Each of a toy puppy's four lower legs carries a bright orange bar across its front, over the seam between two shells. Datum: the centre of the leg's slot, on the skin at the seam; mm.

- One piece must suit all four legs, 400,000 a year.
- The slot is oblong, 8.6 wide and 2.6 high, with round ends. It runs straight back, through a 1.8 wall. Both shells are ABS.
- The skin is a superellipse in plan (exponent 2.2), 41.6 wide and 46.8 from front to back. It stands 3.5 further forward 9.7 below the datum, and 4.5 further back 8.3 above it.
- It must sit level, follow the skin without a visible gap, and stay on when picked at with a fingernail.
- No working load.

With no load to carry, this piece is about fit and colour. Orange ABS, injection moulded, needs no paint that a fingernail could scratch off, and cements well to an ABS leg.

The bar is 24 mm wide and 6.4 high with round ends. It arches 0.9 mm, and its face follows the leg's curve at 1.1 mm proud, so there is little edge to pick at. Its back follows the same curve at 0.06 mm, room for a film of cement.

An oblong peg, 8.5 by 2.5 mm, goes about 2.4 mm into the slot. A round peg would let the bar tilt before the cement sets; this one holds it level with 0.1 mm of play. The shape is the same on both sides of its middle, so left and right legs take the same piece.

The part in CadQuery (millimetres):

```python
"""Leg bar, drawn in its place on the leg: Z is up, the front looks along -Y, and the brief's datum lies at (0, -34.7, 42.7)."""

from math import asin, copysign, cos, degrees, hypot, pi, radians, sin, sqrt
import cadquery as cq

SHANK = [(8, -38.5, 4.5, 20.3), (16, -40, 8.5, 21.6), (25, -39.8, 11.3, 22.1), (33, -38.2, 12.2, 22), (43, -34.6, 12.2, 20.8), (51, -30.2, 11.6, 18.8)]
FOREARM = SHANK + [(57, -25.6, 11, 16.6), (63, -20.6, 10.6, 14.4), (70, -17, 10.3, 12.8), (79, -15, 10.2, 11.6)]
SHANK_N = 2.2
BAR_Z, BAR_SIZE, BAR_ARCH = 42.7, (24, 6.4, 1.1), 0.9


def polar(centre, radius, angle):
    return centre[0] + radius * cos(radians(angle)), centre[1] + radius * sin(radians(angle))


def faired(rows, count):
    """Rows at even steps along smooth curves through the given ones."""
    steps = [hypot(b[0] - a[0], max(abs(v - u) for u, v in zip(a[1:4], b[1:4]))) for a, b in zip(rows, rows[1:])]
    rates = [[(v - u) / h for u, v in zip(a, b)] for a, b, h in zip(rows, rows[1:], steps)]
    blend = lambda p, q, g, h: copysign(min(abs(p * h + q * g) / (g + h), 3 * abs(p), 3 * abs(q)), p) if p * q > 0 else 0
    slopes = [rates[0], *([blend(p, q, g, h) for p, q in zip(a, b)] for a, b, g, h in zip(rates, rates[1:], steps, steps[1:])), rates[-1]]
    run, out = [0], []
    for h in steps:
        run.append(run[-1] + h)
    for s in [run[-1] * i / (count - 1) for i in range(count)]:
        k = max(i for i in range(len(steps)) if run[i] <= s)
        t, h = (s - run[k]) / steps[k], steps[k]
        out.append([(1 + 2 * t) * (1 - t) ** 2 * a + t * (1 - t) ** 2 * h * p + t * t * (3 - 2 * t) * b + t * t * (t - 1) * h * q
                    for a, b, p, q in zip(rows[k], rows[k + 1], slopes[k], slopes[k + 1])])
    return out


def section(t, u0, u1, high, n, lean):
    """A D-shaped section at height t, u0 to u1 wide on its seam. n: how full its shoulders are (2 is an ellipse)."""
    middle, half, steps = (u0 + u1) / 2, (u1 - u0) / 2, 6
    lean = min(lean * high / half, 0.3)

    def quarter(side, turn):
        r = (cos(turn) ** n + sin(turn) ** n) ** (-1 / n)
        return side * r * cos(turn) * (1 - lean * r * sin(turn)), r * sin(turn)

    turns = [k * pi / 2 / steps for k in range(steps)]
    ring = [*(quarter(1, k) for k in turns), (0, 1), *(quarter(-1, k) for k in turns[::-1])]
    spots = [cq.Vector(high * b, middle + half * a, t) for a, b in ring]
    ways = [cq.Vector(way * high * turns[1], -lean * half * turns[1], 0) for way in (1, -1)]
    return cq.Wire.assembleEdges([
        cq.Edge.makeSpline(spots, tangents=ways, parameters=list(range(len(spots))), scale=False),
        cq.Edge.makeLine(spots[-1], spots[0]),
    ])


def limb_body(rows, n, outset=0.0, count=16):
    """One half of a sculpted body, lofted through rows (along, from, to, crown). outset moves the whole skin outward."""
    if outset:
        fine, grown = faired(rows, 500), []
        first, last = fine[0][0], fine[-1][0]
        for row in fine[::4] + fine[-1:]:
            t = first - outset + (row[0] - first) * (1 + 2 * outset / (last - first))
            near = [(r, sqrt(max(outset ** 2 - (r[0] - t) ** 2, 0))) for r in fine if abs(r[0] - t) <= outset + 1e-6]
            grown.append([t, min(r[1] - rise for r, rise in near), max(r[2] + rise for r, rise in near), max(r[3] + rise for r, rise in near)])
        rows = grown
    rows = faired(rows, count)
    steep = [min(hypot(1, (b[2] - a[2]) / (b[0] - a[0])), 4) for a, b in zip(rows[:1] + rows, rows[1:] + rows[-1:])]
    return cq.Solid.makeLoft([section(*r, n, 0.02 * s) for r, s in zip(rows, steep)])


wide, high, proud = BAR_SIZE
end = (wide - high) / 2
bow = (end ** 2 + BAR_ARCH ** 2) / (2 * BAR_ARCH)  # radius of the arch
hub = (0, BAR_Z - bow)
swing = degrees(asin(end / bow))

# its peg
peg = cq.Workplane("XZ", origin=(0, -32.3, BAR_Z)).slot2D(6 + 2 * 1.25, 2 * 1.25).extrude(45 - 32.3)

half = (
    cq.Workplane("XZ", origin=(0, -20, 0))
    .moveTo(*polar(hub, bow + high / 2, 90 + swing))
    .threePointArc((0, BAR_Z + high / 2), polar(hub, bow + high / 2, 90 - swing))
    .threePointArc(polar((end, BAR_Z - BAR_ARCH), high / 2, -swing), polar(hub, bow - high / 2, 90 - swing))
    .threePointArc((0, BAR_Z - high / 2), polar(hub, bow - high / 2, 90 + swing))
    .threePointArc(polar((-end, BAR_Z - BAR_ARCH), high / 2, 180 + swing), polar(hub, bow + high / 2, 90 + swing))
    .close()
    .extrude(25)
    .cut(cq.Workplane(obj=limb_body(FOREARM, SHANK_N)).translate((0, -0.06, 0)))
    .union(peg)
    .intersect(cq.Workplane(obj=limb_body(FOREARM, SHANK_N, proud)))
)
bar = half.union(half.mirror("YZ"))

result = bar
```
